We need the closure for the wheel end of a grinding spindle, 120 a year. It keeps the bearing's oil in and coolant and grit out, and the wheel guard is mounted on it.

Zero is the outer face of the bearing's flange. The flange is 132 mm in diameter and has four 9 mm holes on a 116 mm circle, at 45 degrees. An 8 mm drain hole opens in it, 41.5 mm below the axis. Thin oil leaves the bearing without pressure and must find that hole.

The spindle's 60 mm journal turns at 1800 rpm. A 60 x 80 x 8 shaft seal runs on it.

The guard's back plate is 4 mm thick, with a 66 mm hole for the spindle and the same four screw holes. The whole guard weighs about 10 kg. The turning wheel hub begins 31 mm from zero.

One turned ring of cast iron can hold the seal, catch the oil and carry the guard. The screws pass right through guard, ring and flange, so the iron is only pressed together. It is blackened.

The side toward the bearing has a recess of 96 mm diameter, 8 mm deep. The drain hole's lowest edge is 41.5 + 4 = 45.5 mm from the axis, inside the recess's 48 mm radius, so the oil runs off and only the lowest 2.5 mm stays.

The outer side has an 80 mm seat, 8 mm deep, which takes the seal flush. The guard plate's smaller hole then keeps the seal from creeping out. Between recess and seat stands a 4 mm web, the seal's shoulder. Its 64 mm hole leaves 2 mm round the journal. A sharp mouth would shave the seal's jacket on the way in, so the seat has a lead-in 1 mm deep at about 20 degrees to the axis, which opens it to 80.7 mm at the face; 7 mm of full seat remain.

Together that makes 20 mm. With the guard plate on, 31 - 20 - 4 = 7 mm remain to the turning hub. The screw heads stand in that gap, so the screws must be M8 with button heads: these are 4.4 mm high and leave 2.6 mm. Cap heads, 8 mm high, would strike the hub.

CAD program (build123d, mm):

```python
"""Wheel end cap."""

from math import cos, radians, sin
from build123d import *

CUT = Mode.SUBTRACT
STANDING = (Align.CENTER, Align.CENTER, Align.MIN)
SIDES = {"+X": ((0, 1, 0), (1, 0, 0)), "-X": ((0, -1, 0), (-1, 0, 0)), "+Y": ((-1, 0, 0), (0, 1, 0)), "-Y": ((1, 0, 0), (0, -1, 0)),
         "+Z": ((1, 0, 0), (0, 0, 1)), "-Z": ((1, 0, 0), (0, 0, -1))}
CENTRE = [(0, 0)]


def span(size, at=0):
    return size if isinstance(size, (tuple, list)) else (at - size / 2, at + size / 2)


def length(ends):
    return abs(ends[1] - ends[0])


def onward(start, long):
    return start, start + long


def polar(r, angle, at=(0, 0)):
    return at[0] + r * cos(radians(angle)), at[1] + r * sin(radians(angle))


def circle(d, count, start=0, at=(0, 0)):
    return [polar(d / 2, start + 360 * k / count, at) for k in range(count)]


def spot(axis, at, point):
    """A point from its place along an axis and its two other coordinates, in the order x, y, z."""
    k = "XYZ".index(axis)
    return (*point[:k], at, *point[k:2])


def on(side, at, points=CENTRE, frame=Pos(), turn=0):
    """Places on a face that looks to that side, with their z out of it."""
    return [frame * Plane(spot(side[1], at, point), *SIDES[side]).location * Rot(0, 0, turn) for point in points]


CLEAR = {4: 4.5, 5: 5.5, 6: 6.6, 8: 9, 10: 11, 12: 13.5, 16: 17.5}
JOURNAL_D = 60
SLEEVE_FLANGE = (132, 12)
SLEEVE_SCREWS = circle(116, 4, 45)
CAP_T = (20, 34)


def outline(points):
    """A sketch through corners (u, v) or (u, v, radius)."""
    with BuildSketch(mode=Mode.PRIVATE) as sketch:
        Polygon(*[point[:2] for point in points], align=None)
        for u, v, *r in points:
            if any(r):
                fillet(sketch.vertices().sort_by_distance((u, v, 0))[0], r[0])
    return sketch.sketch


def rod(d, ends, points=CENTRE, axis="Z", mode=Mode.ADD):
    with Locations(*on("+" + axis, min(span(ends)), points)):
        Cylinder(d / 2, length(span(ends)), align=STANDING, mode=mode)


def bore(d, ends, points=CENTRE, axis="Z"):
    rod(d, ends, points, axis, CUT)


def turned(profile, mode=Mode.ADD, places=(Pos(),)):
    """A closed profile of (diameter, z) or (diameter, z, radius), revolved about the z of each place."""
    body = revolve(Plane.XZ * outline([(d / 2, *rest) for d, *rest in profile]), Axis.Z, mode=Mode.PRIVATE)
    with Locations(*places):
        add(body, mode=mode)


def stepped(start, *steps, hole=0, edge=0.5):
    """A shaft along z: each step is a diameter and where it ends. Both ends are chamfered."""
    starts = [start] + [z for _, z in steps]
    profile = [(d, z) for (d, end), begin in zip(steps, starts) for z in (begin, end)]
    (first, _), (last, end) = profile[0], profile[-1]
    turned([(hole, start), (first - 2 * edge, start), (first, start + edge), *profile[1:-1], (last, end - edge), (last - 2 * edge, end), (hole, end)])


thick = CAP_T[0]

with BuildPart() as part:
    stepped(0, (SLEEVE_FLANGE[0], thick), hole=JOURNAL_D + 4)
    bore(96, (0, thick - 12))
    bore(80, onward(thick, -8))
    turned([(0, thick), (80.7, thick), (80, thick - 1), (0, thick - 1)], CUT)  # lead-in for the seal's jacket
    bore(CLEAR[8], (0, thick), SLEEVE_SCREWS)

result = part.part
```
